- Connects a disposable disc filter to the air duct of a pipette controller's valve, on one axis.
- Heights are measured up from the filter's flat top face.
- Filter outlet: male Luer slip nozzle, 8.5 mm long, 3.95 mm at the tip, with a 6% taper.
- Duct: its mouth is at 10.5 mm, 6.7 mm in bore and 9.8 mm outside. The bore narrows to 6.2 mm over the next 26 mm.
- The joint must be airtight at 10 kPa. The filter is pulled off by hand when wet and a new one pushed on.
- It is taken out, rinsed and steamed at 121 °C. Ethanol may reach it.
- 50,000 a year.

Both neighbours are rigid and smooth, so a soft sleeve can seal on each by its own squeeze, with no clips or rings. Silicone stands the steam and the ethanol.

The lower half takes the nozzle. Its bore narrows from 4.0 to 3.5 mm, and the 3.95 mm tip stretches it by 13%. A flare to 4.8 mm at the entrance helps the user find it. The wall there is nearly 3 mm, for a firm grip.

The upper half plugs into the duct. It is 7.4 mm thick in the 6.7 mm bore, so the duct presses it in by 9%, and its 1.95 mm wall is stiff enough to push back and seal. It reaches in 10 mm, and the last millimetre is tapered to enter.

Between the halves, a step at 10.5 mm meets the duct's mouth, so pushing on a filter cannot drive the sleeve further in. The part is moulded on one core pin and parted at its wide end.

The part in CadQuery (millimetres):

```python
"""Filter adapter."""

import cadquery as cq

LEVER_Z = 89.5
DOME_Z = 113
ADAPTER_Z = 1
ADAPTER_L = 44
FILTER_Z = ADAPTER_Z + ADAPTER_L
FILTER_T = 5
NIPPLE_L = 8.5
STOP_Z = FILTER_Z + FILTER_T
VALVE_LOW = -29
BOSS_Z = DOME_Z - LEVER_Z
DUCT_LINE = [(3.35, VALVE_LOW), (3.1, -3), (2.3, -3), (2, BOSS_Z)]

# Grips the filter's male Luer, and plugs into the valve's duct up to its step
step, plug = LEVER_Z + VALVE_LOW - STOP_Z, DUCT_LINE[0][0] + 0.35
adapter = (
    cq.Workplane("XZ")
    .polyline([(2.4, 0), (plug + 1, 0), (plug + 1, step), (plug, step), (plug - 0.1, step + 9), (plug - 0.6, step + 10),
               (1.75, step + 10), (1.75, NIPPLE_L), (2, 0.5)])
    .close()
    .revolve(360, (0, 0), (0, 1))
)

result = adapter
```
